A removable trolley handle needs a hidden connector in each leg. The leg and the fixed post below it are both tubes with a 26 mm square bore, and they meet end to end.

Measured from the post's foot, the seam is at 137 mm. Two M8 bolts cross the post at 22 and 124 mm, from side to side. Each has a sleeve, 14 mm in diameter, that enters from the inner side and must bear on the inside of the connector's outer wall. The connector stays fixed to the leg's outer wall and is lifted out with it. Keep it clear of the weld at the post's foot.

Each leg takes 60 N, pushed or pulled from behind, 687 mm above the seam. The joint gets wet. 600 a year.

A 25 x 25 x 2 mm stainless box tube slides into the 26 mm bore. Welded against the leg's outer wall, it has 1 mm free on the inner side and 0.5 mm front and back.

It is sawn to 200 mm: 131 mm in the post, where the two bolts are, and 69 mm in the leg for the weld. Its lower end stops 6 mm above the post's foot.

The holes are 16 and 118 mm from that end. They are 8.5 mm in the outer wall for the bolt and 14.25 mm in the inner wall for the sleeve, so the bolt clamps only the outer wall and cannot crush the tube.

At the upper bolt the push gives 60 N x 0.70 m = 42 N m. With the holes and the rounded corners taken off, 1,200 mm³ remain: 35 MPa. A jig places the holes to match the post.

The part in build123d (millimetres):

```python
"""Spigot. z = 0 is its lower end and +Y its outer side.

SPIGOT_Z and HANDLE_BOLT_Z are heights above the floor; the post's foot is at 160.
"""

from collections import namedtuple
from build123d import *

Section = namedtuple("Section", "w h wall")  # box tube; its corner radius is wall + CORNER
Ring = namedtuple("Ring", "bore d length")  # bearing, spacer, sleeve or washer
CrossHole = namedtuple("CrossHole", "face z d across through reamed", defaults=(0, False, False))
CORNER = 0.5
CLEAR = {3: 3.4, 4: 4.5, 5: 5.5, 6: 6.6, 8: 8.5}


def sleeved(face, z, bolt, ring, across=0):
    """A bolt hole in this wall of a tube, and in the other wall the hole for a sleeve that takes the bolt's squeeze."""
    opposite = {"+": "-", "-": "+"}[face[0]] + face[1]
    return [CrossHole(face, z, CLEAR[bolt], across), CrossHole(opposite, z, ring.d + 0.25, across)]


UPRIGHT = Section(30, 30, 2)
SPIGOT = Section(25, 25, 2)
SPIGOT_Z, SPIGOT_L = 166, 200
HANDLE_BOLT_Z = (182, 284)
HANDLE_SLEEVE = Ring(9, 14, UPRIGHT.h - UPRIGHT.wall - SPIGOT.wall)
SPIGOT_HOLES = [hole for z in HANDLE_BOLT_Z for hole in sleeved("+Y", z - SPIGOT_Z, 8, HANDLE_SLEEVE)]
TOP_DOWN = (Align.CENTER, Align.CENTER, Align.MAX)
FACES = {"+X": Vector(1, 0, 0), "-X": Vector(-1, 0, 0), "+Y": Vector(0, 1, 0), "-Y": Vector(0, -1, 0)}


def hole_mouth(section, hole):
    """Where a cross hole enters a tube, the face's normal, and the tube's width that way."""
    normal = FACES[hole.face]
    width = section.w if normal.X else section.h
    offset = Vector(0, hole.across, hole.z) if normal.X else Vector(hole.across, 0, hole.z)
    return offset + normal * width / 2, normal, width


section = SPIGOT
length = SPIGOT_L
holes = SPIGOT_HOLES
start = 0

with BuildPart() as part:
    with BuildSketch(Plane.XY.offset(start)):
        RectangleRounded(section.w, section.h, section.wall + CORNER)
        RectangleRounded(section.w - 2 * section.wall, section.h - 2 * section.wall, CORNER, mode=Mode.SUBTRACT)
    extrude(amount=length)
    for hole in holes:
        mouth, normal, width = hole_mouth(section, hole)
        with Locations(Plane(mouth, z_dir=normal)):
            Cylinder(hole.d / 2, width if hole.through else section.wall + 1, align=TOP_DOWN, mode=Mode.SUBTRACT)

result = part.part
```
